The head of an eight-channel pipette is a flat box split along the plane of its nozzles, and this is the rear half. Heights count from its lower edge, depths from the split, widths from the middle.

Eight cylinders at 9 mm pitch have flanges 8.6 wide, 11 deep and 1.6 thick, with undersides at 1.56, and 5 mm shanks pointing down, 6.8 mm cups pointing up. One may be pushed up with 25 N. A hollow stem, 11 mm across with a neck 7.4 mm square from 42.8 to 47.5, must neither turn nor slide. A 2.99 mm guide shaft stands 7.1 deep, up to 46.5; a key on the stem, 2.4 mm wide, reaches 5.45 deep in front of it, from 45.5 to 46.5. A bar riding on the shaft sweeps 10.6 deep, and its 4.5 mm bearing rises to 45.1. An ejector sleeve 18.2 mm across, with a flute 4 wide and 0.8 deep down its back for a tongue on this half, leaves at the top, and its legs, 2 x 4 mm, leave below at ±37.2. The front half takes screws at ±15, height 54.3, and ±40.8, height 7. Wiped with ethanol; 10,000 a year.

I make this half a plain tray that opens square to the split, so that cylinders, stem and shaft all drop in from the front. It is PC-ABS, injection moulded, with 1.5 mm walls and a crowned back 13.5 mm deep, which clears the sweeping bar.

The flanges slide between the floor and a rib above it. Draft narrows that slot toward the back, so it wedges them without play. If half of the 25 N reaches this rib about 7.3 mm from its root, a strip 9 mm wide and 1.57 thick sees 12.5 x 7.3 / 3.7 = 25 MPa. The root is rounded to R0.4.

A boxed fork grips the stem's square neck. A slot 2.9 mm wide pinches the guide shaft. Screw heads sit in wells 4 mm behind the split, and a rebate along the sides takes the front half's lip.

The model, in build123d:

```python
"""Rear cover."""

import math
from functools import cache
from build123d import *

def span(middle, width):
    return middle - width / 2, middle + width / 2


SIDES = (-1, 1)
DRAFT = 1
PITCH, CHANNELS = 9, 8
ROW = [PITCH * (k - (CHANNELS - 1) / 2) for k in range(CHANNELS)]
STROKE = 16
BLOW_OUT = 5
TRAVEL = STROKE + BLOW_OUT
OVERTRAVEL = 0.5  # the sweeping bar's spare travel at each end
SEAM_LIP, LIP_INSET, LIP_GAP = 1, (0.9, 1.7), 0.1  # the front half of each housing laps into the rear one
PILOT_D = 1.75
CLEAR_D = 2.5
BOSS_D = 4.6
WELL_D = 7
WEB = 1.6
COVER_SCREWS, COVER_SEAT = [(15, 54.3), (40.8, 7)], 4
HEAD_HALF, HEAD_TOP_HALF, HEAD_H, SHOULDER_R, CORNER_R, HEAD_WALL = 44.5, 43.5, 60, 145, 8, 1.5
FRONT_DEPTH, FRONT_R, REAR_DEPTH, REAR_R, CROWN_R = 8, 5.5, 13.5, 6, 165
NECK_H, BLEND_R = 63.5, 3.5
FLOOR_R, ROOT_R = HEAD_WALL / 2, 0.4  # inside corners at the floor, and at the roots of the rib and the screw wells
NECK = [(10.9, NECK_H), (10.85, 47), (6, 21)]
SLEEVE_R = 9.1
FLUTE_W = 4
SHANK_R = 2.5
FLANGE = (8.6, 11, 1.6)
FLANGE_Z = HEAD_WALL + 0.06
CUP_R = 3.4
CUP_H = 9
FLANGE_GRIP = 0.02
SEAL_Z = FLANGE_Z + FLANGE[2]
PUSHBAR_Z = FLANGE_Z + CUP_H + TRAVEL + OVERTRAVEL
PUSHBAR_H = 5.8
SOCKET_H = 3
SOCKET_Z = PUSHBAR_Z + PUSHBAR_H + SOCKET_H
GUIDE_D = 3
GUIDE_Y = 7.1
BEARING_D = 4.5
BEARING_TOP, GUIDE_TOP = 44.6, 46.6
STEM_Z = SOCKET_Z + OVERTRAVEL
STEM_SQUARE = 7.4
FORK_Z = (42.8, 47.5)
FORK_HOLLOW = (44.1, 45.5)
FORK_W = 12.6
RIB_T = 1.4
LEG_X = (36.2, 38.2)
LEG_T = 4


def block(x, y, z):
    return Solid.make_box(x[1] - x[0], y[1] - y[0], z[1] - z[0], Plane((x[0], y[0], z[0])))


def post(x, y, d, tip, root, draft=0.6):
    """A round boss or hole along z, d across at its tip and wider toward its root."""
    plane, length = Plane((x, y, tip), z_dir=(0, 0, root - tip)), abs(root - tip)
    if not draft:
        return Solid.make_cylinder(d / 2, length, plane)
    return Solid.make_cone(d / 2, d / 2 + length * math.tan(math.radians(draft)), length, plane)


def rib(x, y, tip, root, draft=0.6):
    """A rib or pocket along z, x by y at its tip and wider toward its root."""
    grow = abs(root - tip) * math.tan(math.radians(draft))
    return Solid.make_loft([Wire.make_polygon([(x[0] - g, y[0] - g, z), (x[1] + g, y[0] - g, z), (x[1] + g, y[1] + g, z), (x[0] - g, y[1] + g, z)])
                            for z, g in ((tip, 0), (root, grow))], ruled=True)


def both_sides(edge):
    return [*edge, *((-x, y) for x, y in reversed(edge))]


def head_outline(inset):
    with BuildSketch() as outline:
        Polygon(*both_sides([(HEAD_HALF - inset, inset), (HEAD_TOP_HALF - inset, HEAD_H + 1)]), align=None)
        with Locations((0, HEAD_H - SHOULDER_R)):
            Circle(SHOULDER_R - inset, mode=Mode.INTERSECT)
        fillet(outline.vertices().filter_by(lambda v: v.Y > 10 and abs(v.X) > 10), CORNER_R - inset)
    return outline.sketch


def head_lip(grow=0):
    """Along the covers' sides and shoulders; grown, its rebate."""
    with BuildPart() as lip:
        with BuildSketch(Plane.XZ):
            add(head_outline(LIP_INSET[0] - grow))
            add(head_outline(HEAD_WALL + grow), mode=Mode.SUBTRACT)
            with Locations((0, 0), (0, HEAD_H)):
                Rectangle(30 - 2 * grow, 20, mode=Mode.SUBTRACT)
            Rectangle(3 * HEAD_HALF, 2 * (HEAD_WALL + 1 - grow), mode=Mode.SUBTRACT)
        extrude(amount=SEAM_LIP + grow, dir=(0, 1, 0))
    return lip.part


@cache
def head_body(side, inset=0):
    """The head before (1) or behind (-1) its seam; with an inset, the room inside."""
    depth, edge_r = (FRONT_DEPTH, FRONT_R) if side > 0 else (REAR_DEPTH, REAR_R)
    with BuildPart() as body:
        with BuildSketch(Plane.XZ):
            add(head_outline(inset))
        extrude(amount=depth - inset + (side < 0), dir=(0, -side, 0), taper=DRAFT)
        if side < 0:
            add(post(0, depth - CROWN_R, 2 * (CROWN_R - inset), -1, NECK_H, 0), mode=Mode.INTERSECT)
        fillet(body.faces().sort_by(Axis((0, 0, 0), (0, -side, 0)))[-1].edges().filter_by(lambda e: e.center().Z > 5), edge_r - inset)
        with BuildSketch(Plane.XZ):  # the neck, which fades into the face
            with BuildLine():
                neck = ThreePointArc(*[(r - inset, min(z, NECK_H - inset)) for r, z in NECK])
                Polyline(neck @ 1, (0, (neck @ 1).Y), (0, NECK_H - inset), neck @ 0)
            make_face()
        revolve(revolution_arc=-180 * side)
        if not inset:
            fillet(body.faces().filter_by(GeomType.REVOLUTION).edges().filter_by(GeomType.BSPLINE), BLEND_R)
    return body.part


def head_notches(side):
    """Where sleeve, nozzles and ejector legs leave the head."""
    with BuildPart() as notches:
        add(post(0, 0, 2 * SLEEVE_R + 0.5, NECK_H - 3, NECK_H + 1, 0))
        add(block(span(0, FLUTE_W - 0.6), span(-side * (SLEEVE_R + 0.5), 2), (0, 70)), mode=Mode.SUBTRACT)
        add([post(x, 0, 2 * SHANK_R + 0.1, -1, 2.5, 0) for x in ROW])
        add([block(span(s * sum(LEG_X) / 2, 2.5), span(0, LEG_T + 0.4), (-1, 2.5)) for s in SIDES])
    return notches.part


side = -1

shelf = SEAL_Z + (0.05 if side > 0 else -FLANGE_GRIP)  # the flanges wedge between the drafts of floor and rear rib
with BuildPart() as room:
    add(head_body(side, HEAD_WALL))
    fillet(room.faces().sort_by(Axis.Z)[0].edges().filter_by(lambda e: abs(e.center().Y) > 0.1), FLOOR_R)
    add(Plane.XZ * rib(span(0, 71), (shelf, shelf + RIB_T), side * (CUP_R + 0.5), side * 14), mode=Mode.SUBTRACT)  # rib over the flanges
    if side < 0:
        fillet(room.edges(Select.NEW).filter_by(lambda e: e.length > 2 * RIB_T), ROOT_R)
        add([Plane.XZ * post(s * x, z, WELL_D, WEB - COVER_SEAT, -14) for x, z in COVER_SCREWS for s in SIDES], mode=Mode.SUBTRACT)
        fillet(room.edges(Select.NEW).filter_by(lambda e: e.center().Y > COVER_SEAT - WEB + 0.05), ROOT_R)
    with Locations(Plane.XZ):  # boxed fork round the stem, bosses
        add(rib(span(0, FORK_W), (FORK_Z[0] + 0.05, FORK_Z[1] - 0.05), 0, side * 14) - rib(span(0, FORK_W - 2 * RIB_T), FORK_HOLLOW, side * 15, -side), mode=Mode.SUBTRACT)
        add([post(s * x, z, BOSS_D, 0, side * 14, DRAFT) for x, z in COVER_SCREWS for s in SIDES], mode=Mode.SUBTRACT)
with BuildPart() as cover:
    add(head_body(side))
    add([room.part, head_notches(side)], mode=Mode.SUBTRACT)
    add(head_lip(LIP_GAP * (side < 0)), mode=Mode.ADD if side > 0 else Mode.SUBTRACT)
    with Locations(Plane.XZ):
        add(rib(span(0, STEM_SQUARE), (FORK_Z[0] - 1, FORK_Z[1] + 1), side * (STEM_SQUARE / 2 + 0.05), -side), mode=Mode.SUBTRACT)
        for x, z in [(s * x, z) for x, z in COVER_SCREWS for s in SIDES]:
            add(post(x, z, PILOT_D - 0.07, 6.1, 0) if side > 0 else [post(x, z, CLEAR_D, 0, -5, 0), post(x, z, BOSS_D, -COVER_SEAT, -14)], mode=Mode.SUBTRACT)
    if side < 0:  # slots that pinch the guide shaft, shut by the cylinders' flanges and the stem's key, and a way for the bearing
        for width, low, top in ((GUIDE_D - 0.1, SEAL_Z - 0.5, GUIDE_TOP), (BEARING_D + 0.6, STEM_Z, BEARING_TOP)):
            with BuildSketch(Plane.XY.offset(low)):
                SlotCenterPoint((0, 0), (0, GUIDE_Y), width)
            extrude(amount=top - low, mode=Mode.SUBTRACT)

result = cover.part
```
